Seven upright ribs shape a display dinosaur's trunk, and the foam belly needs support between them on the right-hand side. Each rib is an upright oval of 6 mm steel rod. Datum is the floor under the hips, x forward, with all ribs centred on the middle plane.

| x | centre height | end radius | straight |
|---|---|---|---|
| −192 | 1305 | 141 | 120 |
| −105 | 1322 | 146 | 142 |
| 135 | 1379 | 150 | 216 |
| 240 | 1408 | 180 | 160 |
| 345 | 1433 | 192 | 136 |
| 458 | 1449 | 184 | 136 |
| 535 | 1460 | 170 | 144 |

Radii are to the outside; all sizes are in mm. A 50 mm hip tube leaves the body sideways at x = 20, height 1360, and must stay clear. The part should also tie the ribs together against leaning fore or aft. Load: the foam and a hand's push of 30 N. 30 a year.

The widest bay, 240 mm between the second and third ribs, is also where the hip tube comes out, so the support has to pass well below it. I run one rod lengthwise over the outside of all seven ribs, 148° round from the top of each. At the hip it then passes about 200 mm below the tube and lies along the inside of the belly, where the foam would sag. The foam hangs below the rod, so it must be glued to the rod as well as to the ribs; unglued, the rod only backs the foam against a push from below.

It is 6 mm mild steel, about 770 mm long, cold-bent and welded at each crossing. Those seven welds also keep the ribs from leaning. Lying outside, the rod can be laid on after the ribs are in place; inside, it would have to be threaded through them.

The ribs vary in size, so the rod changes direction slightly at each inner one. Those bends have a 20 mm radius. Each end runs 14 mm past the last rib, which leaves room for a full weld.

CAD program (CadQuery, mm):

```python
"""Right lower stringer."""

import math
import cadquery as cq

TRUNK_HOOPS = [(-192, 1305, 0, 141, 120), (-105, 1322, 0, 146, 142), (135, 1379, 0, 150, 216), (240, 1408, 0, 180, 160), (345, 1433, 0, 192, 136), (458, 1449, 0, 184, 136), (535, 1460, 0, 170, 144)]
ROD_D = 6
STRINGER_TURNS = {"upper": 24, "middle": 62, "lower": 148}
STRINGER_R = 20
STRINGER_OVER = 14


def lead(radius, angle):
    """How far before a corner its bend begins."""
    return radius * math.tan(angle / 2)


def bend_line(points, radii):
    """Straights through the points, with an arc at each corner."""
    edges = []
    here = points[0]
    for before, corner, after, radius in zip(points, points[1:], points[2:], radii):
        come, go = (corner - before).normalized(), (after - corner).normalized()
        reach = lead(radius, come.getAngle(go))
        start, end = corner - come * reach, corner + go * reach
        edges += [cq.Edge.makeLine(here, start), cq.Edge.makeTangentArc(start, come, end)]
        here = end
    return [*edges, cq.Edge.makeLine(here, points[-1])]


def stringer_path(turn, way):
    """A rod that lies on the outside of all the trunk's hoops."""
    up, across = math.cos(math.radians(turn)), way * math.sin(math.radians(turn))
    out = cq.Vector(0, across, up)
    crossings = [cq.Vector(x, 0, z + math.copysign(straight / 2, up)) + out * (radius - ROD_D / 2) for x, z, _, radius, straight in TRUNK_HOOPS]
    runs, points = [(b - a).normalized() for a, b in zip(crossings, crossings[1:])], []
    for crossing, come, go in zip(crossings, runs[:1] + runs, runs + runs[-1:]):
        points.append(crossing + (come + go).cross(cq.Vector(0, up, -across)).normalized() * ROD_D + (come - go) * ((come - go).Length * STRINGER_R / 8))
    ends = [a + (a - b).normalized() * STRINGER_OVER for a, b in (points[:2], points[:-3:-1])]
    return bend_line([ends[0], *points[1:-1], ends[1]], [STRINGER_R] * len(points))


path = stringer_path(STRINGER_TURNS["lower"], -1)
d = ROD_D

result = (
    cq.Workplane(cq.Plane(origin=path[0].startPoint(), normal=path[0].tangentAt(0)))
    .circle(d / 2)
    .sweep(cq.Workplane(obj=cq.Wire.assembleEdges(path)))
)
```
